Needed 60,000 times a year, this is the upper half of a quadcopter's folding arm, measured along the arm from its hinge axis, outward, and up from the seam with the lower half. In the seam lie a motor 7 mm across, 27.7 to 43.7 mm along and 5.45 mm out, its two 0.55 mm leads to the hinge, and a 3 × 7 mm ball plunger that starts 3.35 mm from the hinge at 52° outward; the rotor's axis is 50.7 mm along and 5.45 mm out, where a 2.4 × 1.6 mm bush starts 2.1 mm up and takes 0.28 N of lift, below a hub that turns 8.2 mm up. On the same axis turns a crown gear 10.9 mm across, its teeth below the seam and its 2.9 mm hub reaching up to the bush; a 3.4 mm pinion on the motor's shaft, 44.7 to 47.0 mm along, drives it. The arm turns on a 5 mm disc with a 6.6 mm rim, 1.6 mm high, under a lug of 4.5 mm radius whose face is 2.5 mm up, and stops against it when 110° open. Through the lower half come two 1.4 × 4 mm tapping screws, 12.5 and 21.5 mm along and 5.45 mm out, which reach 3.0 mm up. The lower half also has two bridges for hooks, 42.5 mm along, 1.3 mm deep and 4.94 mm to either side of the motor's axis, and a 1.27 mm hole for a pin, 58.0 mm along and 5.45 mm out.

The motor sets the section: a beam 9.4 mm wide that rises 4.5 mm above the seam, with a 1.0 mm roof. It is moulded in ABS, because one piece then gives the motor's cradle, the bush seat, the plunger's seat and the hinge.

The cradle ribs are bored 0.09 mm under the motor's 7 mm, so closing the arm clamps it. The bush goes into a hexagonal seat whose flats give way a little. Three slots over the motor let air in.

Near the hinge there is room for two screws. Beside the motor there isn't, so two hooks hold that end. They stand 0.5 mm clear of the can, need to bend only 0.3 mm, and have slits beside them to let them. A pin at the tip lines up the halves.

The tongue is 2.45 mm high, 0.05 mm under the lug, and the cover's shoulder forms the stop.

The part in CadQuery (millimetres):

```python
"""Front left cover, the arm's upper half; the trough is its lower half.

The hinge's axis is x = y = 0, x runs along the arm, and z = 0 is the seam. The functions draw outward as +y;
the last step mirrors the part, so that in the result outward is -y.
"""

import cadquery as cq
from math import acos, asin, atan2, cos, degrees, hypot, radians, sin, tan

SKIN = 1.2  # round the bush's seat
THIN = 0.9  # the lead grip's rib, and the wall round the plunger
DRAFT = 1.0
RIB_DRAFT = 0.6
GAP = 0.2  # between mouldings that move
PILOT_D = 1.1
BOSS_D = 3.0
LUG, REACH, OFFSET, HEEL, HEEL_R = 4.5, 50.7, 5.45, 2.6, 4
STOP, DETENT, SCREWS = 70, 52, (12.5, 21.5)
ARM_W, ARM_H, ARM_CHAMFER, ARM_WALL, ARM_SIDE = 9.4, 9.0, 1.1, 1.0, 1.1
ARM_ROOF = ARM_H / 2 - ARM_WALL
TONGUE = 2.45
SLOT, SLOT_FROM, SLOT_TO = TONGUE - ARM_WALL, 150, 6.2  # the lead slot: half height, the angle where it begins, the x where it ends
POD_R, POD_EDGE = 6.75, 0.7
POD_BOSS_D, POD_BOSS_H = 3.6, 1.2
TIP_AT, TIP_BLEND, TIP_PIN_AT, TIP_PIN_D = 6.9, 0.5, 7.3, 1.3
CLIP_AT, CLIP_W, CLIP_BRIDGE, CLIP_BARB, CLIP_PLAY = 8.2, 2.0, 1.3, 0.35, 0.04
CLIP_BACK, CLIP_FACE, CLIP_L, CLIP_SLOPE = 4.0, 4.9, 2.5, 22  # from the arm's centre line: behind its back the hook has 0.5 to the motor, and bends 0.3
SLIT_W, SLIT_H = 0.5, 3.0  # a hook as thick as the mould needs must be freed by slits to bend
VENTS, VENT_AT, VENT_PITCH, VENT_L, VENT_W = 3, 18.7, 2.6, 6.2, 1.0
DISC_D, DISC_COLLAR_D, DISC_T = 6.6, 5.0, 1.6
BEARING_D, BEARING_FACE = 7.2, DISC_T / 2 + GAP  # the thick ring round each tongue's bore
SLEEVE_D = 3
SLEEVE_L = 7
SLEEVE_CRUSH = 0.06
SLEEVE_AT = DISC_D / 2 + 0.05  # the plunger's own push widens this gap by the hinge's play
MOTOR_D = 7
MOTOR_L = 16
MOTOR_AT = 7
CRADLES, CRUSH, BUSH_CRUSH = (12.3, 20), 0.09, 0.06  # the cradle ribs, which the arm's screws and hooks draw shut on the motor, and the flats of the bush seats are this much too tight, and crush
BUSH_D = 2.4
BUSH_L = 1.6
BUSH_TOP = 2.1
SHAFT_D = 1.2


def lean(height, angle=DRAFT):
    return abs(height) * tan(radians(angle))


def polar(r, angle, x=0, y=0):
    return x + r * cos(radians(angle)), y + r * sin(radians(angle))


def rib(x0, x1, y0, y1, root, tip):
    """A drafted rib or block that has these sizes at its tip."""
    d = lean(root - tip, RIB_DRAFT)
    return (
        cq.Workplane("XY", origin=((x0 + x1) / 2, (y0 + y1) / 2, tip))
        .rect(x1 - x0, y1 - y0)
        .workplane(offset=root - tip)
        .rect(x1 - x0 + 2 * d, y1 - y0 + 2 * d)
        .loft(ruled=True)
    )


def turned(profile, x=0, y=0):
    """A profile in radius and z, turned about the upright through x, y."""
    return cq.Workplane("XZ").polyline(profile).close().revolve(360, (0, 0, 0), (0, 1, 0)).translate((x, y, 0))


def boss(x, y, d, root, tip):
    """A drafted boss, or the pin that cores a hole, of diameter d at its tip."""
    return turned([(0, root), (d / 2 + lean(tip - root, RIB_DRAFT), root), (d / 2, tip), (0, tip)], x, y)


def bore(x, y, d, mouth, end, lead=0.0):
    """A straight hole from its mouth, with a lead-in."""
    entry = [(d / 2 + lead, mouth), (d / 2, mouth + lead)] if lead else [(d / 2, mouth)]
    return turned([(0, mouth), *entry, (d / 2, end), (0, end)], x, y)


def rod(d, start, end):
    start, end = cq.Vector(*start), cq.Vector(*end)
    return cq.Workplane(obj=cq.Solid.makeCylinder(d / 2, (end - start).Length, start, end - start))


def arm_outline(inset, z, end):
    inner, outer = OFFSET - ARM_W / 2 + inset, OFFSET + ARM_W / 2 - inset
    heel, r, heel_r = (HEEL, OFFSET + ARM_W / 2 - HEEL_R), LUG - inset, HEEL_R - inset
    normal = degrees(atan2(heel[1], heel[0]) + acos((LUG - HEEL_R) / hypot(*heel)))
    neck = polar(r, degrees(asin(inner / r)))
    return (
        cq.Workplane("XY", origin=(0, 0, z))
        .moveTo(*neck)
        .lineTo(end, inner)
        .lineTo(end, outer)
        .lineTo(*polar(heel_r, 90, *heel))
        .threePointArc(polar(heel_r, (90 + normal) / 2, *heel), polar(heel_r, normal, *heel))
        .lineTo(*polar(r, normal))
        .threePointArc(polar(r, 250), neck)
        .close()
        .val()
    )


def beam(wall, end):
    """One half of the arm's beam, or with a wall the room in it."""
    top, edge, side = ARM_H / 2 - wall, ARM_CHAMFER - 0.55 * wall, wall * ARM_SIDE / ARM_WALL
    levels = [(0, side), (top - edge, side + lean(top - edge)), (top, side + lean(top - edge) + edge)]
    wires = [arm_outline(inset, z, end - (lean(z) if wall else 0)) for z, inset in levels]
    return cq.Workplane(obj=cq.Solid.makeLoft(wires, True))


def lug_room(grow, floor):
    """What the lug sweeps as the arm folds. Its slanting side is the stop of the open arm."""
    r = LUG + 0.02 + grow
    touch = polar(r, STOP)
    far = polar(16, STOP + 90, *touch)
    return (
        cq.Workplane("XY", origin=(0, 0, floor))
        .circle(LUG + GAP + grow)
        .extrude(4)
        .polyline([(r, -12), (r, 0), (0, 0), touch, far, (-20, far[1]), (-20, -12)])
        .close()
        .extrude(4)
    )


def lead_slot():
    """The slot round the tongue, through which the motor's leads reach the body."""
    inside = OFFSET - ARM_W / 2 + 1.3
    points = [(0, 0), polar(9, SLOT_FROM), (-8, -8), (SLOT_TO, -8), (SLOT_TO, inside), (2, inside)]
    return cq.Workplane("XY").polyline(points).close().extrude(SLOT)


def pod():
    depth = ARM_H / 2
    r, top = POD_BOSS_D / 2, depth + POD_BOSS_H
    cap = turned([(0, depth), (r + 0.25, depth), (r, depth + 0.25), (r - 0.02, top - 0.2), (r - 0.2, top), (0, top)])
    r, height = 1.5, 2.4  # the lug that holds the tip's pin
    tip = boss(TIP_AT, 0, 2 * (r - lean(height, RIB_DRAFT)), 0, height).edges(">Z").fillet(0.25)

    def at_tip(edge):
        p = edge.positionAt(0.5)
        return abs(hypot(p.x, p.y) - POD_R) < 0.12 and 0.1 < p.z < height + 0.01 and p.x > 0

    return (
        turned([(0, 0), (POD_R, 0), (POD_R - lean(depth), depth), (0, depth)])
        .edges(">Z")
        .chamfer(POD_EDGE)
        .union(cap)
        .union(tip)
        .edges()
        .filter(at_tip)
        .fillet(TIP_BLEND)
        .translate((REACH, OFFSET, 0))
    )


def arm_half():
    """Skin, tongue, the plunger's seat, the leads' grip, motor cradle and bush seat."""
    motor_front = REACH - MOTOR_AT
    motor_rear = motor_front - MOTOR_L
    across, root = (OFFSET - ARM_W / 2, OFFSET + ARM_W / 2), ARM_H / 2
    seat = SLEEVE_AT + SLEEVE_L

    room = beam(ARM_WALL, motor_front).cut(lug_room(ARM_WALL, SLOT)).union(lead_slot())
    for at in CRADLES:
        room = room.cut(rib(REACH - at - ARM_SIDE / 2, REACH - at + ARM_SIDE / 2, *across, root, 0))
    room = (
        room.cut(rib(motor_rear - 0.1 - ARM_SIDE, motor_rear - 0.1, *across, root, 2.4))
        .cut(
            rib(SLEEVE_AT + 0.05, seat + THIN, -SLEEVE_D / 2 - THIN, SLEEVE_D / 2 + THIN, root, 0)
            .rotate((0, 0, 0), (0, 0, 1), DETENT)
        )
        .cut(rib(SCREWS[1] - THIN / 2, SCREWS[1] + THIN / 2, across[0], OFFSET, root, 0))
    )
    for x in SCREWS:
        room = room.cut(boss(x, OFFSET, BOSS_D, root, 0))

    inside, floor = POD_R - ARM_WALL, ARM_ROOF
    thrust = BUSH_TOP
    hub_r = BUSH_D / 2 + SKIN
    pod_room = turned(
        [(0, 0), (inside, 0), (inside - lean(floor), floor - 0.3), (inside - 0.4, floor), (hub_r, floor), (hub_r, thrust + 0.2), (0, thrust + 0.2)],
        REACH,
        OFFSET,
    )
    bush = (
        cq.Workplane("XY", origin=(REACH, OFFSET, thrust))
        .polygon(6, (BUSH_D - BUSH_CRUSH) / cos(radians(30)))
        .extrude(BUSH_L)
    )
    return (
        beam(0, REACH)
        .cut(lug_room(0, TONGUE))
        .union(pod())
        .cut(room)
        .union(bore(0, 0, BEARING_D, BEARING_FACE, SLOT))
        .cut(bore(0, 0, DISC_D + 2 * GAP, 0, BEARING_FACE))  # room for the disc's rim
        .cut(rod(SLEEVE_D - SLEEVE_CRUSH, (*polar(DISC_COLLAR_D / 2 - 0.5, DETENT), 0), (*polar(seat, DETENT), 0)))
        .cut(pod_room)
        .cut(bush)
        .cut(bore(REACH, OFFSET, BUSH_D - 0.2, thrust + 0.2, thrust + 0.6, 0.3))
        .cut(bore(REACH, OFFSET, SHAFT_D + 0.5, 0, 9))
        .cut(rod(MOTOR_D - CRUSH, (motor_rear - 0.05, OFFSET, 0), (motor_front, OFFSET, 0)))
        .cut(rod(4.2, (motor_front - 1, OFFSET, 0), (REACH - 4, OFFSET, 0)))
        .cut(bore(0, 0, DISC_COLLAR_D + GAP, BEARING_FACE, 4, GAP))
    )


def clip_tab(side):
    """The cover's hook, which goes down behind the trough's bridge."""
    root, slope = SLIT_H + 0.1, tan(radians(CLIP_SLOPE))
    seat = -CLIP_BRIDGE + CLIP_PLAY * slope  # the barb's slope bears on the bridge and draws the halves shut
    barb = [(CLIP_FACE - 0.1, -CLIP_L), (CLIP_FACE + CLIP_BARB, seat - CLIP_BARB * slope - 0.2), (CLIP_FACE + CLIP_BARB, seat - CLIP_BARB * slope), (CLIP_FACE, seat)]
    hook = [(ARM_W / 2 - ARM_SIDE, root), (CLIP_BACK, 0), (CLIP_BACK, -CLIP_L), *barb, (CLIP_FACE, 0), (ARM_W / 2 - lean(root), root)]
    return (
        cq.Workplane("YZ", origin=(REACH - CLIP_AT - CLIP_W / 2, 0, 0))
        .polyline([(OFFSET + side * y, z) for y, z in hook])
        .close()
        .extrude(CLIP_W)
    )


def clip_window(side):
    """The gap in the cover's wall in which the hook stands free."""
    y0, y1 = 3.4, ARM_W / 2 + 0.3
    return (
        cq.Workplane("XY", origin=(REACH - CLIP_AT, OFFSET + side * (y0 + y1) / 2, 0))
        .rect(CLIP_W + 2 * SLIT_W, y1 - y0)
        .extrude(SLIT_H)
    )


def vents():
    """Slots over the motor."""
    return (
        cq.Workplane("XY", origin=(REACH - VENT_AT, OFFSET, ARM_H / 2))
        .rarray(VENT_PITCH, 1, VENTS, 1)
        .slot2D(VENT_L, VENT_W, 90)
        .extrude(-(ARM_WALL + 0.1))
    )


def arm_cover():
    cover = arm_half()
    for side in (-1, 1):
        cover = cover.cut(clip_window(side))
    for side in (-1, 1):
        cover = cover.union(clip_tab(side))
    cover = cover.union(
        turned([(0, 0.1), (TIP_PIN_D / 2, 0.1), (TIP_PIN_D / 2, -2), (TIP_PIN_D / 2 - 0.2, -2.3), (0, -2.3)], REACH + TIP_PIN_AT, OFFSET)
    )
    for x in SCREWS:
        cover = cover.cut(bore(x, OFFSET, PILOT_D, 0, ARM_ROOF, 0.15))
    return cover.cut(vents())  # the rotor's wash goes in here and out below


result = arm_cover().mirror("XZ")
```
